Sorted workpieces slide down a chute to the front of a training station. This piece anchors the chute to the base plate and catches the workpiece where a pupil can take it.

Datum: front edge and top of the base plate, on the chute's centre line; y runs to the rear. The plate has T-slots for M4 across the centre line at y 10, 30, 50 and so on. The chute ends in a level lip, 36 mm wide, from y −7 to 13, whose underside must lie 1.5 mm above the plate. From y 13 its floor climbs at 29°, and a hex key can reach down through it at y 70 and at y 90.

Workpieces are 40 mm across, 25 high and weigh up to 200 g. They arrive after a drop of 62 mm. The station's storage bay allows nothing in front of y −55. 600 a year.

The lip's height fixes the sheet: 1.5 mm stainless, lying flat on the plate, puts the lip exactly where it must be, and the chute can be spot welded to it. One laser-cut blank in 304 gives anchor and tray together, with three edges folded up.

The front stop's outer face is at y −27.5. From its inner face to the foot of the slope is 39 mm, so a 40 mm workpiece comes to rest almost level, with 26 mm of it in front of the plate, where fingers reach it. The stop is 20.5 mm high, most of the workpiece's height, to keep an arriving one from tipping over it. At most 0.2 × 9.81 × 0.062 = 0.12 J arrives. The sides are 13.5 mm high and 41.5 mm apart inside.

Behind the tray the sheet runs on, 42 mm wide, to y 108. Two 4.5 mm holes, at y 70 and 90, lie over slots and under the key's way through the chute, and each takes an M4 slot screw. A spare hole sits at y 103; it is not centred on a slot, so it takes no slot screw. The screw at y 90 alone is too little, as only friction under its head keeps the foot from turning: with 2 kN of clamping force, a friction of 0.15 and a mean radius of 4 mm it resists 1.2 N·m, so about 10 N sideways at the stop, 116 mm away, would swing the tray. The screw at y 70 adds 300 N of friction 20 mm from the first, and 300 × 20 / 116 raises the 10 N to about 50 N. That is still a hold by friction, since the slots run sideways.

The model, in FreeCAD:

```python
"""Chute foot."""

import FreeCAD as App
import Part
from FreeCAD import Vector

FIXING_HOLE = 4.5
PLATE_W = 200
SLOT_PITCH = 20
SLOTS = [SLOT_PITCH * (k + 0.5) for k in range(PLATE_W // SLOT_PITCH)]
SHEET = 1.5
RELIEF_W = 2
CHUTE_W = 44.5
TRAY_FRONT, TRAY_STOP_H, TRAY_SIDE_H, TRAY_SIDE_FROM, TRAY_SIDE_TO = -27.5, 20.5, 13.5, -23, 9
FOOT_W, FOOT_END, FOOT_SCREWS_Y, FOOT_SPARE_HOLE = 42, 108, SLOTS[3:5], 103  # a key reaches both screws through the chute
TRAY_HALF = CHUTE_W / 2 - 2 * SHEET - 0.25


def edges_at(shape, points):
    """The edges of a shape that have their middle at one of the points."""
    return [e for e in shape.Edges if any(e.CenterOfMass.distanceToPoint(p) < 1e-4 for p in points)]


# Base and front stop, bent from one sheet
length = FOOT_END - TRAY_FRONT
tray = Part.makeBox(2 * TRAY_HALF, length, TRAY_STOP_H, Vector(-TRAY_HALF, TRAY_FRONT, 0))
tray = tray.cut(Part.makeBox(2 * TRAY_HALF, length, TRAY_STOP_H, Vector(-TRAY_HALF, TRAY_FRONT + SHEET, SHEET)))
tray = tray.makeFillet(2 * SHEET, edges_at(tray, [Vector(0, TRAY_FRONT, 0)]))
tray = tray.makeFillet(SHEET, edges_at(tray, [Vector(0, TRAY_FRONT + SHEET, SHEET)]))

# Side walls, bent up from the base
length = TRAY_SIDE_TO - TRAY_SIDE_FROM
middle = (TRAY_SIDE_FROM + TRAY_SIDE_TO) / 2
inside = CHUTE_W / 2 - SHEET
sides = Part.makeBox(CHUTE_W, length, TRAY_SIDE_H, Vector(-CHUTE_W / 2, TRAY_SIDE_FROM, 0))
sides = sides.cut(Part.makeBox(2 * inside, length, TRAY_SIDE_H, Vector(-inside, TRAY_SIDE_FROM, SHEET)))
sides = sides.makeFillet(2 * SHEET, edges_at(sides, [Vector(s * CHUTE_W / 2, middle, 0) for s in (-1, 1)]))
sides = sides.makeFillet(SHEET, edges_at(sides, [Vector(s * inside, middle, SHEET) for s in (-1, 1)]))

foot_from = TRAY_SIDE_TO + RELIEF_W
foot = Part.makeBox(FOOT_W, FOOT_END - foot_from, SHEET, Vector(-FOOT_W / 2, foot_from, 0))
part = tray.multiFuse([sides, foot]).removeSplitter()

# Round the free corners of the stop, the side walls and the foot
corners = []
for s in (-1, 1):
    corners += [
        Vector(s * TRAY_HALF, TRAY_FRONT + SHEET / 2, TRAY_STOP_H),
        Vector(s * (CHUTE_W - SHEET) / 2, TRAY_SIDE_FROM, TRAY_SIDE_H),
        Vector(s * (CHUTE_W - SHEET) / 2, TRAY_SIDE_TO, TRAY_SIDE_H),
        Vector(s * FOOT_W / 2, FOOT_END, SHEET / 2),
    ]
part = part.makeFillet(SHEET, edges_at(part, corners))

for y in (*FOOT_SCREWS_Y, FOOT_SPARE_HOLE):
    part = part.cut(Part.makeCylinder(FIXING_HOLE / 2, SHEET, Vector(0, y, 0)))

result = part
Part.show(result)
```
